Between a motor drive and the ball valve it turns, something must carry the valve's weight and the reaction to the motor's torque, so that the shaft carries neither. Measure from the valve's face towards the drive. The drive's face is at 24 mm on the same horizontal axis. From each face a plastic spigot, 13.95 mm across and 9 mm long, points at the other; both may be drilled to suit. Inside, a cross pin 12 mm long turns with the stem at 7 mm. The jammed motor gives 0.7 N m. Valve and full bottle pull down with 30 N in a snatch, 33 mm on the valve's side of the datum. The two sides must keep their angle to each other and come apart for service. The space inside gets wet and has to drain. Ten pieces a year.

A plain sleeve does it: 24 mm long, 18 mm outside, with a 14 mm bore that slips over both spigots and leaves the pin 1 mm at each end. The snatch bends it with 30 N × 57 mm = 1.7 N m at the drive's face. Over 363 mm³, or about 300 where the screw holes cut the wall, that is under 6 MPa, so strength doesn't choose the material. The threads do. The wall is 2 mm, and in stainless steel that holds four turns of an M3 set screw and doesn't rust.

Two M3 screws sit 3 mm from each end, one underneath and one 120° round. They enter dimples in the spigots, which sets the angle and makes the joint easy to undo. At about 7 mm radius the motor's 0.7 N m is 100 N, or 50 N a screw.

A 5 mm hole underneath, halfway along, drains the inside, and is drilled on through the top wall at that size to let air in. A lone 3 mm hole underneath wouldn't do: the wet joints let no air in, and water hangs in the hole. 5 mm is the usual least for a drain. At 3 mm the two holes could hold up 10 mm of water each, and the sleeve is only 18 mm high. At 5 mm it's 6 mm each, or 12 mm in all, so they can't hold it full. The 5 mm holes fit the 6 mm between the spigots, and the snatch bends the sleeve there with 30 N × 45 mm over about 220 mm³, or 6 MPa. The bore's ends are eased by 0.3 mm so it starts easily on the spigots.

The part in build123d (millimetres):

```python
"""Yoke. Ties the valve to the drive, so that knocks and the valve's torque pass the shaft by.
z runs along the horizontal axis from the valve's face (z = 0) to the drive's, and x points down."""

from build123d import *

DRAIN_D = 5
EASE = 0.3
LEFT_X = -139
BONNET_END = 33
YOKE_D = 18
YOKE_BORE = 14
YOKE_SCREW_AT = 3
HOUSING_X = -65
FRONT_FLANGE = 17
LOCK_ANGLES = (0, 120)
FRONT_X = HOUSING_X - FRONT_FLANGE
YOKE_X = LEFT_X + BONNET_END
YOKE_L = FRONT_X - YOKE_X
UP = (Align.CENTER, Align.CENTER, Align.MIN)
X = Vector(1, 0, 0)


def facing(origin, direction, x_dir=None):
    return Location(Plane(origin, x_dir=x_dir, z_dir=direction))


def section(*corners, plane=Plane.XZ):
    """A polygon; on Plane.XZ its corners are (radius, height) for a revolve."""
    with BuildSketch(plane) as sketch:
        with BuildLine():
            Polyline(*corners, close=True)
        make_face()
    return sketch.sketch


LOCK_WAYS = [X.rotate(Axis.Z, a) for a in LOCK_ANGLES]  # x points down

r, bore = YOKE_D / 2, YOKE_BORE / 2
with BuildPart() as yoke:
    revolve(section((bore, EASE), (bore + EASE, 0), (r, 0), (r, YOKE_L), (bore + EASE, YOKE_L), (bore, YOKE_L - EASE)), Axis.Z)
    with Locations(*[facing((0, 0, z), w) for z in (YOKE_SCREW_AT, YOKE_L - YOKE_SCREW_AT) for w in LOCK_WAYS]):  # tapped M3 underneath and behind
        Cylinder(1.5, YOKE_D, align=UP, mode=Mode.SUBTRACT)
    with Locations(facing((0, 0, YOKE_L / 2), X)):  # through both walls: the drain underneath, and the air hole on top
        Cylinder(DRAIN_D / 2, 2 * YOKE_D, mode=Mode.SUBTRACT)

result = yoke.part
```
